Wood saw for a folding hand tool, 30,000 a year, used wet. It turns half a turn on a 4.97 mm pivot, which is the datum. Dimensions are for the saw shut, x along the handle, y toward the bottom of its trough.

- Trough bottom: inner face at y = 7.5, falling to 7.0 at the far end. A screw head begins at x = 86.6.
- Between wall and cover there is 3.0 mm. A 0.3 mm shim lies on the wall, and the saw slides in 0.35 mm above its working place.
- A 1.6 mm dimple, 0.45 mm high, on a springy leaf of the wall at (6.7, -4.7) can hold the saw shut.
- Open, the saw is stopped by a fixed edge at x = -3.4, y = 7.5 to 8.4. The same leaf, its tip at x = 4.91, y = -3.0 to -6.2, then springs outward to lock it against 4.1 N m.

The row of teeth should be 55 mm or longer. A thumb opens it, without tools.

The room sets the thickness: 3.0 less 0.3 and 0.35 leaves 2.35 mm, and I take 2.28. It is blanked from 420 stainless with a plain edge and hardened; a V wheel then grinds the gullets.

Seventeen main teeth at 3.9 mm pitch make a 62 mm row, with lower teeth between them, and the two rows are pointed from opposite faces. One face is ground at 4°, so the blade falls from 2.0 to 2.2 mm at the teeth to about 1.2 mm at the spine and runs free in its cut.

On the tang, a shoulder meets the fixed edge when open. The heel is ground to an 8° ramp, on which the leaf wedges and takes up play. A blind hole, 2.5 mm wide, takes the dimple. A kick rests on the trough bottom when shut and keeps the teeth off it. A slot about 21 mm long gives the thumb its hold.

The model, in FreeCAD:

```python
"""Saw."""

from math import radians, sin, tan

import FreeCAD as App
import Part
from FreeCAD import Vector

CHEEK_T = 0.91
BLADE_T = 2.28
RUN_OUT = 0.5  # a bevel runs on so far past the ends of its edge
BORE = 5
BACK_Y, BACK_TILT = 8.4, -0.3  # the outer face of the trough bottoms


def back(x, inset=CHEEK_T):
    return x, BACK_Y + x * tan(radians(BACK_TILT)) - inset


STOP_X = 3.4
HEEL, PLUNGE, RAMP = -5.1, 10.2, 8
HEEL_EDGE = [(HEEL, 5.5), (HEEL, 3.2)]  # ground to a self-locking ramp, up which the leaf wedges
UPPER_RAMP = (HEEL_EDGE, BLADE_T, RAMP - 90)
LONG_TANG = [(*back(9.2), 0.5), back(7), (-1.5, 7, 9), (HEEL, 5.1, 0.3), (HEEL, 2.7, 0.3), (-6.35, 2.5, 0.3), (-6.35, -6.35, 6.3), (STOP_X, -6.1, 0.6), (STOP_X, -9, 0.4)]
CATCH_AT, CATCH_D, CATCH_DEPTH = (6.64, -4.78), 2.5, 0.2  # a blind hole in the inner face; the dimple bears on its rim and draws the blade shut
CHOIL = [(11.4, 5, 0.6), (9.8, 5, 0.6)]
THUMB_SLOT = [(10.8, -5, 1), (10.8, -6.4, 0.8), (24.5, -6.6, 5), (34, -4.7, 0.6), (29, -3.2, 2), (14.8, -2.8, 3)]
SPINE = [(27, -9.6, 40), (52, -6.9, 100)]
SAW_FROM, SAW_PITCH, SAW_TEETH, SAW_TIPS, SAW_FALL, GULLET, GULLET_ANGLE, REAR_ROW = 16.3, 3.9, 17, 6.3, 0.05, 3.2, 40, 1.4
SAW_ROW = [(SAW_FROM + SAW_PITCH * i, SAW_TIPS - SAW_FALL * SAW_PITCH * i) for i in range(SAW_TEETH)]
GULLETS = [(x + SAW_PITCH * step, y - GULLET) for x, y in SAW_ROW for step in (-0.3, 0.3)]  # ground into a plain edge
SAW = [*LONG_TANG, *SPINE, (80.2, -6.3, 0.6), (82.3, -2.5, 1), (80.2, 3, 0.5), (SAW_FROM, SAW_TIPS - 0.1), (14.5, 7, 1), (11.8, 7, 0.3), *CHOIL]
SAW_BEVELS = [([(PLUNGE, -10), (84, -10)], 1.05, 4),  # thin at the spine; the two rows of teeth are pointed from opposite faces
              *[([(x + 0.6, y), (x - 0.6, y)], 1.8, -40) for x, y in SAW_ROW],
              *[([(x + SAW_PITCH / 2 + step, y - REAR_ROW) for step in (0.2, -0.2)], 0.15, 50) for x, y in SAW_ROW]]


def outline(corners):
    """A closed polyline; a corner's third number is its fillet radius."""
    points = [Vector(*c[:2]) for c in corners]
    edges = []
    for i, (corner, p) in enumerate(zip(corners, points)):
        r = corner[2] if len(corner) > 2 else 0
        a = (points[i - 1] - p).normalize()
        b = (points[(i + 1) % len(points)] - p).normalize()
        angle = a.getAngle(b) / 2
        start = p + a * (r / tan(angle))
        if i:
            edges.append(Part.LineSegment(end, start).toShape())
        else:
            first = start
        end = p + b * (r / tan(angle))
        if r:
            mid = p + (a + b).normalize() * (r / sin(angle) - r)
            edges.append(Part.Arc(start, mid, end).toShape())
    edges.append(Part.LineSegment(end, first).toShape())
    return Part.Face(Part.Wire(edges))


def bevel(edge, z, angle):
    """What the wheel takes off: the metal lies left of the edge and rises from z."""
    start, end = [Vector(*p, z) for p in edge]
    slope = tan(radians(angle))
    way = (end - start).normalize()
    inward = Vector(0, 0, 1).cross(way)
    reach = BLADE_T / abs(slope)
    corners = [
        start - way * RUN_OUT + inward * n + Vector(0, 0, h * slope)
        for n, h in ((-0.3, -0.3), (reach, reach), (-0.3, reach))
    ]
    face = Part.Face(Part.makePolygon([*corners, corners[0]]))
    return face.extrude(way * ((end - start).Length + 2 * RUN_OUT))


up = Vector(0, 0, BLADE_T)

half = 2 * GULLET * tan(radians(GULLET_ANGLE / 2))
gullet = Part.Face(Part.makePolygon([Vector(0, 0, 0), Vector(half, 2 * GULLET, 0), Vector(-half, 2 * GULLET, 0), Vector(0, 0, 0)])).extrude(up)

r = CATCH_D / 2
catch = Part.makeCylinder(r, CATCH_DEPTH, Vector(*CATCH_AT, 0)).fuse(
    Part.makeCone(r, 0, r / tan(radians(59)), Vector(*CATCH_AT, CATCH_DEPTH))
)

saw = outline(SAW).extrude(up)
saw = saw.cut(Part.makeCylinder(BORE / 2, BLADE_T))
saw = saw.cut(outline(THUMB_SLOT).extrude(up))
for x, y in GULLETS:
    saw = saw.cut(gullet.translated(Vector(x, y, 0)))
for b in [UPPER_RAMP, *SAW_BEVELS]:
    saw = saw.cut(bevel(*b))

result = saw.cut(catch).removeSplitter()
Part.show(result)
```
